- Locks an indexing crank by dropping into one hole of a plate. Pulled back, it must pass over two marker arms.
- Datum: the crank's back face, positive away from the plate.
- Plate: face at −13 mm, 3 mm holes.
- Arms: from −13 to −7 mm; their edges come within 1.8 mm of the hole's axis.
- Handle: 10 mm bore from 0 to 40 mm, then a 6.2 mm hole to 44. Travel must end at 14 mm, against the wall at 40.
- Spring: 9.5 mm outside, 7.7 inside, from 10 to 40 mm at rest.
- Knob: M5 thread, 11 mm deep, in a face that rests at 44 mm.
- Side load at the hole: up to 50 N, if the crank is pushed while locked.
- Used at every index, among coolant and fine chips.
- Quantity: 600 a year.

A thin pin has to take a side load well out from its guide, but plain steel would bear that. Wear decides the material, because the pin rubs in a hole at every index, among fine chips. The plunger is turned from 42CrMo4, bought quenched and tempered to about 300 HB. Fine chips would still score it at that hardness, so it is then nitrided to at least 550 HV.

- **Pin:** 2.95 mm across, for 0.05 mm of play in the hole. It enters 3 mm and stays thin until 0.8 mm above the arms, because anything over 3.6 mm would hit their edges. With 50 N at the middle of the engaged length, 8.3 mm from the root, it sees 50 × 8.3 / 2.5 = 165 MPa, about half of the 340 MPa at which even plain C45 yields.
- **Root:** a cone widens it to the guide and spreads the bending.
- **Guide:** 9.95 mm across and 12 long. The stem, 6 mm in a 6.2 mm hole, steadies the other end.
- **Middle:** 7.3 mm across, which centres the spring. Its end shoulder is too big for the 6.2 mm hole and stops the pull at 14 mm. The tip is then 5 mm above the arms.
- **End:** M5 behind a 2 mm relief, so the knob tightens against the stem's shoulder.

The model, in CadQuery:

```python
"""Plunger."""

import cadquery as cq

PLATE_Y = 89
PLATE_T = 6
INDEX_D, INDEX_DEPTH = 3, 3
SECTOR_Y = PLATE_Y + PLATE_T
LOWER_T = 4
UPPER_T = 2
CLIP_Y = SECTOR_Y + LOWER_T + UPPER_T
CRANK_Y = CLIP_Y + 7
SLEEVE_L = 44
PLUNGER_D = 10
PLUNGER_STROKE = 14
STEM_D = 6
STEM_RELIEF = SLEEVE_L + 2
STEM_END = SLEEVE_L + 9
PLUNGER_NOSE, PLUNGER_CONE = CLIP_Y + 0.8 - CRANK_Y, -2
PLUNGER_SPRING = dict(wire=0.9, outer=9.5, active_coils=11, free_length=38.5, fitted_length=30)
SLEEVE_FLOOR = SLEEVE_L - 4
SPRING_SEAT = SLEEVE_FLOOR - PLUNGER_SPRING["fitted_length"]


def turned(*corners):
    """Revolves a half section about z. A corner is (diameter, z)."""
    section = cq.Workplane("XZ").polyline([(d / 2, z) for d, z in corners]).close()
    return section.revolve(360, (0, 0), (0, 1))


tip, stop = SECTOR_Y - INDEX_DEPTH - CRANK_Y, SLEEVE_FLOOR - PLUNGER_STROKE
pin, guide = INDEX_D - 0.05, PLUNGER_D - 0.05
# the knob is screwed tight against the end of the stem
plunger = (
    turned((0, tip), (pin, tip), (pin, PLUNGER_NOSE), (guide, PLUNGER_CONE), (guide, SPRING_SEAT),
           (7.3, SPRING_SEAT), (7.3, stop), (STEM_D, stop), (STEM_D, SLEEVE_L), (3.9, SLEEVE_L),
           (3.9, STEM_RELIEF), (5, STEM_RELIEF), (5, STEM_END), (0, STEM_END))
    .faces("<Z").edges().chamfer(0.4)
    .faces(">Z").edges().chamfer(0.6)
)

result = plunger
```
